The battery of a drone rides in the bottom of an equipment box, on two runners screwed to the floor. The floor closes the box and comes off downward for service. Positions are (x rearward, y sideways) from the box's centre.
- Box: 160 mm long, 236 mm wide.
- Frames: M4 threads at (76, ±111) and (-76, ±84).
- Runners: M3 threads at x = -55, 0 and 55, on the lines y = 108 and y = -100.
- Battery: 4.45 kg, landing at 2 g, so 87 N shared by the runners.
- Wet grass and stones below.

The load enters along two lines near the sides and leaves through screws at the front and rear. Each line carries 44 N over a span of 152 mm: 44 × 152 / 8 = 0.84 N m. Taking only a 40 mm strip of 2.28 mm sheet under each runner, that is 24 MPa. A flat plate is therefore enough, without ribs or bends.

It is laser-cut from 5052-H32 and powder-coated, since wet grass touches it. The outline is the box's full 160 × 236 mm.

Four 4.5 mm holes take the frame screws and six 3.4 mm holes the runner screws. All are driven from below, so the floor comes away with both runners still on it.

CAD program (OpenSCAD, mm):

```openscad
// Box floor.

$fn = 96;

CLEAR_3 = 3.4;
CLEAR_4 = 4.5;
PRINT_PLAY = 0.5;
SIDES = [1, -1];
BOX_X = 80;
BOX_Y = 118;
FLOOR_T = 2.28;
FRAME_T = 7.94;
FRAME_MID = BOX_X - FRAME_T / 2;
FLOOR_SCREW_Y = 84;
REAR_FOOT_Y = 111;
RUNNER_WALL = 9;
RUNNER_SCREWS = [-55, 0, 55];
PACK_Y = [-90, 98];
PACK_FOOT = [5, 4];
CORNER_R = 1;
eps = 0.01;

module through(spots, d, t) {
    for (spot = spots)
        translate([spot[0], spot[1], -eps])
            cylinder(d = d, h = t + 2 * eps);
}

RUNNER_OUT = PACK_FOOT[0] + PRINT_PLAY + RUNNER_WALL;
RUNNER_SPOTS = [
    for (s = SIDES, x = RUNNER_SCREWS)
        [x, PACK_Y[s > 0 ? 1 : 0] + s * (RUNNER_OUT - RUNNER_WALL / 2)]
];
FLOOR_SPOTS = [
    for (p = [[FRAME_MID, REAR_FOOT_Y], [-FRAME_MID, FLOOR_SCREW_Y]], s = SIDES)
        [p[0], s * p[1]]
];

difference() {
    linear_extrude(height = FLOOR_T)
        offset(r = CORNER_R)
            square([2 * (BOX_X - CORNER_R), 2 * (BOX_Y - CORNER_R)], center = true);
    through(FLOOR_SPOTS, CLEAR_4, FLOOR_T);
    through(RUNNER_SPOTS, CLEAR_3, FLOOR_T);
}
```
